- Job: stiffens the corner where the nose deck of a pallet wrapping robot meets the chassis's front wall. The steered wheels hang from this deck.
- Datum: the line where the deck's top meets the wall's front face.
- Deck: steel, 25 mm thick, running forward from the datum and welded to the wall.
- Wall: steel, 5 mm thick, rising 53 mm above the deck near the centreline.
- Steering head: Ø65 mm upright tube on the centreline, its axis 212 mm forward.
- Positions: one part each side, its mid-plane 50 mm from the centreline.
- Load: 1,080 N upward at the steering head, doubled for floor joints and shared by two parts.
- Indoors, painted with the chassis.
- 800 a year.

The wheels try to bend the deck upward, and the wall is only 5 mm thick. A flat upright rib is the simplest stiffener. It is laser cut from 10 mm S235, which welds to both neighbours and needs no bending.

The moment at the wall is 2,160 N × 0.212 m = 458 Nm, or 229 Nm per rib. The rib stands 45 mm high there. An 8 mm chamfer at its inner corner clears the weld between deck and wall and leaves 37 mm of contact. The rib's force acts about 39 mm above the deck's mid-plane, so it is 5.9 kN, or 16 MPa on 37 × 10 mm.

The moment falls towards the wheels, so the rib tapers to 12 mm over its 144 mm length. Its top stays 8 mm under the wall's edge, which leaves room for a fillet weld.

The model, in build123d:

```python
"""Nose rib.

x to the rear, y to the robot's right, z up. The brief's datum line lies at x = -468, z = 230; y = 0 is the rib's mid-plane.
"""

from build123d import *

FRONT = -468
DECK_Z = 230
RIB_T = 10
RIB_TOP = 275


def corners(points):
    """A sketch through (u, v) or (u, v, size): a corner radius, or a chamfer if the size is negative."""
    with BuildSketch(mode=Mode.PRIVATE) as shape:
        flat = [p[:2] for p in points]
        clockwise = sum(a[0] * b[1] - b[0] * a[1] for a, b in zip(flat, flat[1:] + flat[:1])) < 0
        Polygon(*(flat[::-1] if clockwise else flat), align=None)
        for u, v, size in (p for p in points if len(p) > 2):
            (fillet if size > 0 else chamfer)(shape.vertices().sort_by_distance((u, v, 0))[0], abs(size))
    return shape.sketch


def at_y(y):
    """The plane (x, z) at y, facing left."""
    return Plane.XZ.offset(-y)


with BuildPart() as rib:
    extrude(at_y(0) * corners([(FRONT, DECK_Z, -8), (FRONT, RIB_TOP), (-612, DECK_Z + 12), (-612, DECK_Z)]), RIB_T / 2, both=True)

result = rib.part
```
